- Takes a 35 t shackle at the stern of a 30 t crawler, to drag it out on locked tracks or lash it to a trailer.
- Datum: centre of the shackle's pin, which is about 57 mm thick.
- It is fixed to the outer face of an upright hull side of 25 mm plate. That plate's stern edge rises aft at 58° and passes forward of the datum, 129 mm from it measured square to the edge.
- The pull comes from astern, up to 265 kN on one eye.
- Room: the track runs 71 mm outboard of the hull side's face.
- Fresh and salt water, mud, knocks.
- 8 needed a year.

All the pull has to pass from one pin into the face of a plate, so a long flat bar that laps the hull side is the simplest shape. It is cut from 38 mm S355 and welded on all round. That leaves 33 mm to the track.

The bar is 180 mm wide and runs 380 mm forward from the pin, rising at 15°. About 246 mm of it lies on the hull side, which gives the welds their length. Its front corners are rounded to 40 mm, so the weld runs round them without a sharp stop.

The hole is 60 mm, for easy entry of the pin. Beside it (180 − 60) × 38.1 mm² are left: 58 MPa at 265 kN. The 60 mm of metal behind the hole gives the same figure in shear.

The model, in CadQuery:

```python
"""Tow eye, drawn lying flat: z is the axis of the shackle's pin, z = 0 the face on the hull side, and x runs forward along the bar, which rises at 15 degrees on the machine."""

import cadquery as cq

T38 = 38.1
CENTRE = [(0, 0)]
SHACKLE_HOLE = 60

t = T38

result = (
    cq.Workplane("XY")
    .moveTo(0, 90)
    .threePointArc((-90, 0), (0, -90))
    .lineTo(380, -90)
    .lineTo(380, 90)
    .close()
    .extrude(t)
    .edges("|Z and >X")
    .fillet(40)
    .faces(">Z")
    .workplane(origin=(0, 0, 0))
    .pushPoints(CENTRE)
    .hole(SHACKLE_HOLE)
)
```
